The push handle of a cleaning robot telescopes: a polished steel tube, 25 mm in diameter, slides in an aluminium sleeve of 35 mm outside and 31 mm bore. At the sleeve's mouth, this part must guide the tube without scratching it, finish the sleeve's end and stop the tube from coming right out. From the sleeve's end inward, M6 screws come through the sleeve's wall at 15 and 37 mm: the first is tightened by hand on the tube, the second keeps this part in and ends 13 mm from the axis. A hard push bends the tube with 60 N m at the mouth. Folded, the axis lies 21 mm above a deck. Quantity: 1,000 yearly.

Acetal slides on steel without grease and doesn't mark it. At 1,000 a year I turn it from bar and save a mould. The bore is 25.2 mm, a free fit on the tube, and the plug is 30.7 mm, an easy fit in the sleeve.

The plug reaches 46 mm into the sleeve, so with the lip there are 54 mm of guide to take the bending. Its inner end is also the stop for whatever is fixed to the tube's end. Outside, a lip 8 mm long and 38 mm in diameter covers the sleeve's edge; it clears the deck by 2 mm and has a 1.5 mm chamfer. Two 6.6 mm holes in one side pass the screws. The first reaches the tube, and the second ends inside the 2.75 mm wall, so it holds the collar and never touches the tube.

The part in CadQuery (millimetres):

```python
"""Collar. z runs into the sleeve from the lip's outer face, so the sleeve's end is at z = 8.

COLLAR_X, CLAMP_X and KEEPER_X are places along the folded handle; that face lies at COLLAR_X.
"""

import cadquery as cq

CLEAR = {3: 3.4, 4: 4.5, 5: 5.5, 6: 6.6, 8: 9}  # ISO 273 clearance holes
STEM_D = 25
SLEEVE_D, SLEEVE_WALL, COLLAR_X, COLLAR_D, COLLAR_H = 35, 2, -159, 38, 8
COLLAR_L = 54
CLAMP_X, KEEPER_X = BOSS_X = (-136, -114)  # the thumb screw, and the screw that keeps the collar in

r, plug, bore = COLLAR_D / 2, SLEEVE_D / 2 - SLEEVE_WALL - 0.15, STEM_D / 2 + 0.1
collar = (
    cq.Workplane("XZ")
    .polyline([(bore + 0.5, 0), (r - 1.5, 0), (r, 1.5), (r, COLLAR_H), (plug, COLLAR_H), (plug, COLLAR_L - 1), (plug - 1, COLLAR_L), (bore, COLLAR_L), (bore, 0.5)])
    .close()
    .revolve(360, (0, 0, 0), (0, 1, 0))
    .copyWorkplane(cq.Workplane("YZ", origin=(plug, 0, 0)))
    .pushPoints([(0, x - COLLAR_X) for x in BOSS_X])
    .hole(CLEAR[6], 6)
)

result = collar
```
